Two of these side walls in each pole of a three-pole breaker, 600,000 a year, hold eleven steel arc plates apart and insulated from one another while an arc burns between them. Measured from the chamber's floor and from the end of a rib that stops the wall's lower edge, the plates are 0.8 mm thick and centred from 2.3 mm upward at 1.7 mm pitch, with tabs at 1.6 to 6.6 mm from the rib, and a 1.5 mm baffle has a tab at 8.2 to 9.7 mm from the rib and 7.5 to 15.5 mm above the floor. The chamber's end wall stands 12.6 mm from the rib, a copper strap crosses 23.5 mm above the floor, and 1.6 mm is free between the plates' bodies and the chamber's side at the floor.

The cheek is a flat comb. Each plate must float at its own voltage, so the material is an insulator: glass-filled, flame-retardant polyamide, which chars less under an arc than polycarbonate would. Moulding forms all twelve slots at once.

The 1.5 mm thickness fits the 1.6 mm beside the plates. The chamber's side then keeps the cheek from sliding off the tabs.

Eleven slots 0.8 mm wide leave lands of 0.9 mm, which set the arc gaps. They are 4.92 mm long for 5 mm tabs, so the plates stay put while the second cheek is pushed on. A larger slot, 1.6 × 8.1 mm, takes the baffle's tab with 0.05 mm all round.

At 12.4 mm long and 23.4 mm high, the cheek stands between rib and end wall and just under the strap, so it needs no fastener.

All slots go straight through and both faces are flat, so one mould serves the left and the right side.

CAD program (build123d, mm):

```python
"""Chute cheek. The chamber's floor is at z = 8.5, the rib's end at y = 17.2; z runs up from the floor, y away from the rib."""

from build123d import *

SIDE = Plane.ZY
FLOOR = 8.5
STRAP_T = 2
STRAP_Z = 33
STRAP_BACK = STRAP_Z - STRAP_T / 2
PLATES = 11
PLATE_T = 0.8
PLATE_PITCH = 1.7
PLATE_Z = 10.8
PLATE_TAB = (18.8, 23.8)
CHEEK_T, CHEEK_Y, BAFFLE_Y, BAFFLE_TAB = 1.5, (17.3, 29.7), 25.4, (16, 24)


def span(size, middle=0):
    return middle - size / 2, middle + size / 2


def oblong(a, b, *radius):
    return [(a[0], b[0], *radius), (a[1], b[0], *radius), (a[1], b[1], *radius), (a[0], b[1], *radius)]


def side(x):
    return SIDE.offset(-x)


def outline(plane, points):
    with BuildSketch(plane) as sketch:
        Polygon(*[tuple(p)[:2] for p in points], align=None)
        for a, b, radius in (p for p in points if len(p) == 3):
            fillet(sketch.vertices().sort_by_distance((a, b, 0))[0], radius)
    return sketch.sketch


def prism(points, x, mode=Mode.ADD):
    """A side profile from x[0] to x[1]."""
    extrude(outline(side(min(x)), points), abs(x[1] - x[0]), dir=(1, 0, 0), mode=mode)


def slab(x, y, z, mode=Mode.ADD):
    prism(oblong(z, y), x, mode)


x = span(CHEEK_T)
with BuildPart() as cheek:
    slab(x, CHEEK_Y, (FLOOR, STRAP_BACK - 0.1))
    slab(x, (BAFFLE_Y - 0.05, BAFFLE_Y + CHEEK_T + 0.05), (BAFFLE_TAB[0] - 0.05, BAFFLE_TAB[1] + 0.05), Mode.SUBTRACT)
    for n in range(PLATES):
        slab(x, (PLATE_TAB[0] + 0.04, PLATE_TAB[1] - 0.04), span(PLATE_T, PLATE_Z + n * PLATE_PITCH), Mode.SUBTRACT)

result = cheek.part
```
